Each wheel motor of a children's robot needs a casing that keeps fingers out and hangs it in a bracket. Datum: the gearmotor's mounting face, centred on the shaft; z outward.

- Gearmotor: 25 diameter, reaching to z -51.8, its magnet disc to -55.6. Pilot 7 x 2.5 high; two M3 threads at y ±8.5.
- Circuit board: 25.4 (x) by 31.4 (y), 1.6 thick, between z -58.6 and -60.2. A cap 30 x 36 closes on it, with two ST2.2 screws at (10, 12.5) and (-10, -12.5) that enter the casing by 4.9.
- Bracket: wall 4.5 thick, outer face at z -1.5. Window 36.6 along y; along x it reaches 15.3 to one side of the shaft and 17 to the other.
- 8-32 screws at y ±24; their nuts, behind the wall, take a ring spanner 14 across.
- A turning collar begins at z 4.
- Motor heat must escape; openings under 4 mm.
- Drive torque 0.4 N m peak. 400 a year.

The casing goes through the bracket from outside, so everything behind the ears must pass the window. That gives a 30 x 36 section with 2 mm walls, open at the rear for motor and board. It is printed in PETG, standing on its front and ears.

The front is 2.5 thick, level with the gearmotor's pilot and 1.5 clear of the collar. The two M3 screws are countersunk, so nothing stands out toward the collar. The ears are 4 thick; at the peak torque each carries 0.4 / 0.048 = 8 N.

The nuts sit close to the side walls. Scallops of 7.2 radius give the spanner room, with 2 mm of wall kept behind them, and they end in a slope that prints without support.

Twelve slots, 11 x 2, on each of two opposite faces let air past the motor. Corner bosses seat the board, and two of them take the cap's screws.

CAD program (CadQuery, mm):

```python
"""Motor housing. Origin: the gearbox's face; the ears lie along y."""

import cadquery as cq

SIDES = (1, -1)  # the two signs, along x or y
UNC_HOLE = 4.5
SPANNER_R, SPANNER_L = 7.2, 11  # room to slip an 11/32 ring spanner, 14 across and 6 thick, over a nut
TAP_PILOT = 1.9
M3_HOLE = 3.4
M3_SINK_D = 6.8
WALL = 2  # printed shells
PLAY = 0.3  # on the pilot hole's diameter
BOARD_T = 1.6
MOUNT_T = 4.5
GEARBOX_L = 21
GEARBOX_HOLES = 17
PILOT_D, PILOT_H = 7, 2.5
CAN_L = 30.8
CAN_END = -GEARBOX_L - CAN_L
DISC_Z = CAN_END - 3.8
POD_H, POD_W, POD_R = 30, 36, 5
POD_EAR_Y, POD_EAR_D, POD_EAR_T = 24, 10, 4
DISC_GAP = 3
POD_BOARD_Z = DISC_Z - DISC_GAP
POD_SEAM_Z = POD_BOARD_Z - BOARD_T
VENT_L, VENT_W, VENT_PITCH, VENT_Z = 11, 2, (14, 4), -31  # above and below the motor
POD_BOSS = (10, 12.5)
POD_BOSS_D = 6
POD_SCREWS = [(s * POD_BOSS[0], s * POD_BOSS[1]) for s in SIDES]


def corners(x, y):
    return [(a * x, b * y) for a in SIDES for b in SIDES]


def level(z):
    return cq.Workplane("XY", origin=(0, 0, z))


def spanner_room(length):
    """Cut from a wall beside a nut: from z = 0 downward, ending in a slope that prints without support."""
    return (
        cq.Workplane("XZ")
        .polyline([
            (0, 0),
            (SPANNER_R, 0),
            (SPANNER_R, -length),
            (SPANNER_R - WALL, -length - WALL),
            (0, -length - WALL),
        ])
        .close()
        .revolve(360, (0, 0, 0), (0, 1, 0))
    )


relief, ears = spanner_room(MOUNT_T + SPANNER_L), [(0, s * POD_EAR_Y) for s in SIDES]

ear_plate = level(PILOT_H).slot2D(2 * POD_EAR_Y + POD_EAR_D, POD_EAR_D, 90).extrude(-POD_EAR_T)
housing = (
    level(PILOT_H)
    .rect(POD_H, POD_W)
    .extrude(POD_SEAM_Z - PILOT_H)
    .edges("|Z")
    .fillet(POD_R)
    .union(ear_plate)
    .edges("|Z")
    .filter(
        lambda e: abs(abs(e.Center().x) - POD_EAR_D / 2) < 0.01
        and abs(abs(e.Center().y) - POD_W / 2) < 0.01
    )
    .fillet(3)
    .faces(">Z")
    .edges()
    .chamfer(0.5)
)

# the bosses and the walls around the spanner room end at the board
bosses = (
    level(0)
    .pushPoints(corners(POD_BOSS[0] + 1, POD_BOSS[1] + 1))
    .rect(POD_BOSS_D + 1, POD_BOSS_D + 1)
    .extrude(POD_BOARD_Z)
    .edges("|Z")
    .fillet(2.8)
)
ear_walls = level(0).pushPoints(ears).circle(SPANNER_R + WALL).extrude(POD_BOARD_Z)
cavity = (
    level(0)
    .rect(POD_H - 2 * WALL, POD_W - 2 * WALL)
    .extrude(POD_SEAM_Z)
    .edges("|Z")
    .fillet(POD_R - WALL)
    .cut(bosses)
    .cut(ear_walls)
)
housing = housing.cut(cavity)
for x, y in ears:
    housing = housing.cut(relief.translate((x, y, PILOT_H - POD_EAR_T)))

vents = (
    cq.Workplane(cq.Plane((0, 0, VENT_Z), (0, 0, 1), (1, 0, 0)))
    .rarray(*VENT_PITCH, 3, 4)
    .slot2D(VENT_L, VENT_W)
    .extrude(POD_H, both=True)
)
screw_holes = level(POD_BOARD_Z).pushPoints(POD_SCREWS).circle(TAP_PILOT / 2).extrude(7)
housing = (
    housing.cut(vents)
    .cut(screw_holes)
    .copyWorkplane(level(PILOT_H))
    .pushPoints([(0, s * GEARBOX_HOLES / 2) for s in SIDES])
    .cskHole(M3_HOLE, M3_SINK_D, 90, PILOT_H)
    .pushPoints(ears)
    .hole(UNC_HOLE, POD_EAR_T)
)

pilot = (PILOT_D + PLAY) / 2
pilot_hole = (
    cq.Workplane("XZ")
    .polyline([(0, 0), (pilot + 0.5, 0), (pilot, 0.5), (pilot, PILOT_H), (0, PILOT_H)])
    .close()
    .revolve(360, (0, 0, 0), (0, 1, 0))
)

result = housing.cut(pilot_hole)
```
